Three laser beams leave an interferometer head and return through a round recess in its front wall, 31.1 mm across and 3 mm deep with a 26 mm bore behind it; this part closes the recess and holds a window, 8 mm across and 2 mm thick, in front of each beam. Seen from the front, the beams lie at (-6, -6), (6, -6) and (-6, 6) mm from the recess's centre, keep their 12 mm spacing within 0.05 mm, and return up to 3.7 mm wide and 0.8 mm off their places, while light reflected by the windows must not go back along them. Accessories are screwed against the wall round the recess, so nothing may stand proud; the part carries no load, is wiped with alcohol in clean rooms, and 150 are needed a year.

Each opening is 5.5 mm, which leaves (5.5 - 3.7) / 2 = 0.9 mm round a returning beam that may be 0.8 mm off. It also leaves a ledge 1.25 mm wide for the window to rest on.

The windows lie in 8.1 mm pockets cut from the back, with 0.05 mm of glue round the glass. The pockets lean 2 degrees, so reflections come back 4 degrees off the beams. A tilted window also shifts its beam sideways, by 2 x 0.035 x 0.34 = 0.02 mm. All three lean the same way, so the spacing stays as it was.

About 1 mm of metal remains in front of the glass, which makes the disc 3 mm thick and flush with the wall. Its 31 mm edge is bonded in the recess, and the pockets stay inside the 26 mm bore.

The disc is turned from 6061-T6, milled, tilted for the pockets, and anodised to stand wiping.

The part in build123d (millimetres):

```python
"""Aperture disc."""

from build123d import *

BOND = 0.05  # glue line, all round the glass
SPACING = 12
BEAMS = [(-SPACING / 2, -SPACING / 2), (SPACING / 2, -SPACING / 2), (-SPACING / 2, SPACING / 2)]
DISC_D, DISC_EDGE, APERTURE_D = 31, 0.4, 5.5
DISC_T = 3
WINDOW_D = 8
WINDOW_T = 2
WINDOW_TILT = 2
WINDOWS = [Pos(at) * Rot(0, WINDOW_TILT, 0) for at in BEAMS]
UP = (Align.CENTER, Align.CENTER, Align.MIN)

with BuildPart() as disc:
    Cylinder(DISC_D / 2, DISC_T, align=UP)
    chamfer(disc.edges().sort_by(Axis.Z)[-1], DISC_EDGE)
    with Locations(BEAMS):
        Hole(APERTURE_D / 2)
    with Locations(WINDOWS):
        Cylinder(WINDOW_D / 2 + BOND, 2 * WINDOW_T, mode=Mode.SUBTRACT)

result = disc.part
```
